The shoulder reducer of a heavy robot turns the arm with its case, while its output end must stand still. This part ties that end to the turret's cheek and carries the motor. Datum: the shoulder axis and the cheek's seat, z outward; mm.

- Cheek: bore 420 across, 30 M10 threads on a 390 circle.
- Reducer: a face 270 across stands 3 proud of the seat, with 12 M16 threads on a 172 circle.
- Motor seat: a block of 226 × 270 with M12 screws at ±98 and ±120. Its face lies at z 30, and the screws reach 22 below it. A hollow in that face, 200 across and 18 deep, takes the heads of the reducer's M16 screws.
- The motor's gear, 57 across, passes through the centre.
- Torque: 17.5 kN m at peak.
- Foundry dust and spray; 300 a year.

All of the arm's torque crosses this disc, from 12 screws near its centre to 30 at its rim. Ductile iron, sand-cast and ground on its seats, gives a stiff plate at 300 a year. A sand casting this wide can be out by 1 mm or more, and the 0.4 mm of stock that suits a grinder alone would leave hollows of 0.6 mm in the seats. The casting therefore has 3 mm on the seats, the recess and the rim's side, turned off before the grinding.

The disc is 420 mm across to fill the cheek's bore. Its rim is 18 mm thick under the M10 heads. The middle rises to 30 mm, which takes the whole 22 mm of thread from the motor seat's M12 screws. A recess centres the reducer; it is 3.1 mm deep, for the 3 mm of the reducer's face and a shim of 0.1 mm. A 64 mm hole clears the gear.

At the rim each screw must hold 17.5 kN m / (30 × 195 mm) = 3.0 kN by friction. On the inner circle it is 17.5 / (12 × 86 mm) = 17 kN, which on plain faces, at a friction of 0.15, asks for 113 kN of preload. Even M16 screws of class 12.9 may keep only 85 kN after a torque wrench, with its scatter, so plain faces can slip at 13 kN m, a quarter short of the peak. A diamond-coated friction shim, 0.1 mm thick and punched for the 12 screws, therefore lies between reducer and cover: at a friction of 0.4, each screw needs 42 kN. The screws are class 12.9, and at 85 kN each the joint holds 12 × 85 kN × 0.4 × 86 mm = 35 kN m, twice the peak. It is still the joint to watch, as both faces must be free of oil when the shim goes in.

The model, in build123d:

```python
"""Gearbox cover."""

from build123d import *
from math import cos, radians, sin

CLEAR = {5: 5.5, 6: 6.6, 8: 9, 10: 11, 12: 13.5, 16: 17.5, 20: 22}


def around(n, r, start=0, skip=()):
    """n places on a circle of radius r, x and y of the plane."""
    return [Pos(r * cos(radians(start + 360 * k / n)), r * sin(radians(start + 360 * k / n)), 0) for k in range(n) if k not in skip]


def drill(d, depth, places, plane=Plane.XY):
    """Holes into the face that the plane lies on; its z points out of the metal."""
    with Locations(plane):
        with Locations(*places):
            Cylinder(d / 2, depth, align=(Align.CENTER, Align.CENTER, Align.MAX), mode=Mode.SUBTRACT)


RUN = 0.05                              # running clearance on a radius
DRAFT = 1                               # degrees, of the castings' sides
TURN = 3                                # stock on cast seats that are turned, then ground
ARM_CASE = (183, 158, 135)              # flange, body and inner radius: RV-700N class
OUT_PILOT = 3                           # the output is let into the cover
SHIM_T = 0.1                            # diamond-coated friction shim between the two
OUTPUT_SCREW_R = 86
COVER_R, COVER_RIM, COVER_MID, COVER_MID_R = 210, 18, 30, 172
COVER_SCREWS, COVER_SCREW_R = 30, 195
PAD_SCREWS = [(x, y) for x in (-98, 98) for y in (-120, 120)]


def make_gearbox_cover(raw=False):
    """z = 0 on the cheek's seat, z up to the motor. raw: as cast, with stock on the seats and the rim's side and without the holes."""
    more = TURN if raw else 0
    with BuildPart() as p:
        with BuildSketch(Plane.XY.offset(-more)):
            Circle(COVER_R + more)
        extrude(amount=OUT_PILOT + more)
        with BuildSketch(Plane.XY.offset(OUT_PILOT)):
            Circle(COVER_R + more)
        extrude(amount=COVER_RIM - OUT_PILOT, taper=DRAFT)
        with BuildSketch(Plane.XY.offset(COVER_RIM)):
            Circle(COVER_MID_R)
        extrude(amount=COVER_MID - COVER_RIM + more, taper=DRAFT)
        fillet(p.edges().filter_by(GeomType.CIRCLE).sort_by(Axis.Z)[-1], 4)
        with Locations((0, 0, -more)):
            Cylinder(ARM_CASE[2] + RUN - more, OUT_PILOT + SHIM_T, align=(Align.CENTER, Align.CENTER, Align.MIN), mode=Mode.SUBTRACT)
        Cylinder(32, 200, mode=Mode.SUBTRACT)
        if raw:
            return p.part
        drill(CLEAR[10], COVER_RIM, around(COVER_SCREWS, COVER_SCREW_R, 6), Plane.XY.offset(COVER_RIM))
        drill(CLEAR[16], COVER_MID, around(12, OUTPUT_SCREW_R), Plane.XY.offset(COVER_MID))
        drill(12, COVER_MID, [Pos(x, y) for x, y in PAD_SCREWS], Plane.XY.offset(COVER_MID))
    return p.part


result = make_gearbox_cover()
```
